Cooling water and mains electronics share one cabinet. The water units stand on a raised trough, and whatever leaks runs off the trough's ends. This part catches it, above live equipment on the floor below.

- Catch everything from the trough, centred over the part: 258 × 416 mm between its upturned sides, 314 mm wide over its flanges, its floor 57.5 mm above the deck.
- Hold the whole 2.5 l circuit with at least 1 l in hand.
- Stand on a flat aluminium deck, which must not be drilled here.
- Room from the centre: x = ±145 between the trough's pillars and earth terminals, y = −218, where the 12 mm high collar of a cable opening stands, to +224, and 40 mm high under a drain elbow at x = 93, y = −34, and under its hose, which leaves over the side wall at y = 170.
- Carry an adhesive leak sensor, 20 × 36 mm, on a flat floor.
- Water near 20 °C; flame-retardant, since electrics are close. Quantity: 120 a year.

The part must be seamless, because a leak through it reaches live equipment. A folded metal tray would need sealed corners. Vacuum forming makes floor and walls from one sheet, on a tool that suits 120 a year. Flame-retardant ABS covers the fire risk.

The tray is 286 × 432 mm at the rim of its sides, which are 38 mm high. Inside its walls it reaches 12 mm past the trough's channel at the sides, but only 6 mm at the ends where water falls. With 2 mm walls it holds about 280 × 425 × 36 mm = 4.3 l to the brim, against the 3.5 l asked.

Walls lean 4° so the part leaves its tool. The sheet is drawn 100 mm deep all round, to about twice its area, so it starts at 4 mm, and the rim is then trimmed to its three heights. Corners of R10 and a floor edge of R5 keep the sheet from thinning sharply there. There are no holes at all: adhesive film 0.1 mm thick holds the tray on the deck, and the flat floor takes the sensor.

Both end walls rise to 100 mm between x = ±130, and to 65 mm at their corners, which stay under the trough's flanges. The sides stay at 38 mm up to y = ±190, under the drain's hose. With ends as low as that, the tray would catch a trickle but not the rush from a hose that has come off. The trough's floor lies 19 mm above such a rim, a fall of 0.06 s, so water that leaves it faster than 6 mm / 0.06 s = 0.1 m/s would clear the tray, and at the front it would land by the cable opening. Just past the trough's floor isn't enough: the pump's outlet points at the front end, 72 mm above the deck, and its jet could fly over. The wall's top is 28 mm above that outlet. The wiring's designer is asked to take the sensor's 4 mm lead over the front wall, instead of 46 mm above the deck, and down the 7 mm gap between wall and trough. At 4° the tops lean out to y = ±220, above the collar and just short of the opening.

The model, in build123d:

```python
"""Tray. Under the trough with the water units, empty and unpierced: it holds 4 l, and the circuit 2.5.

Drawn where it stands in the product: its centre is at x = 17, y = 34, and its underside at z = 365.
"""

import math
from build123d import *

Z_DECK = 365
TRAY = (286, 432, 38)
TRAY_AT = (17, 34)
TRAY_WALL = 2
TRAY_DRAFT = 4
END_HIGH, END_HALF = 100, 130  # the end walls stop what rushes off the trough
CORNER_HIGH, SIDE_HALF = 65, 190  # the corners stay under the trough's flanges, and the low sides under the drain's hose
UP = (Align.CENTER, Align.CENTER, Align.MIN)
CUT = Mode.SUBTRACT


def tan(a):
    return math.tan(math.radians(a))


def tray_body(inward=0, beyond=0):
    w, deep, high = TRAY
    less = high * tan(TRAY_DRAFT) + inward * (1 - tan(TRAY_DRAFT))
    with BuildPart() as body:
        with BuildSketch(Plane((*TRAY_AT, Z_DECK + inward))):
            RectangleRounded(w - 2 * less, deep - 2 * less, 10 - inward)
        extrude(amount=END_HIGH - inward + beyond, taper=-TRAY_DRAFT)
        fillet(body.edges().group_by(Axis.Z)[0], 5 - inward)
    return body.part


with BuildPart() as tray:
    add(tray_body())
    add(tray_body(TRAY_WALL, 1), mode=CUT)
    with Locations((*TRAY_AT, Z_DECK + TRAY[2])):  # trims the sides
        Box(2 * TRAY[0], 2 * SIDE_HALF, END_HIGH, align=UP, mode=CUT)
    with Locations((*TRAY_AT, Z_DECK + CORNER_HIGH)), GridLocations(4 * END_HALF, 0, 2, 1):  # and the corners
        Box(2 * END_HALF, 2 * TRAY[1], END_HIGH, align=UP, mode=CUT)

result = tray.part
```
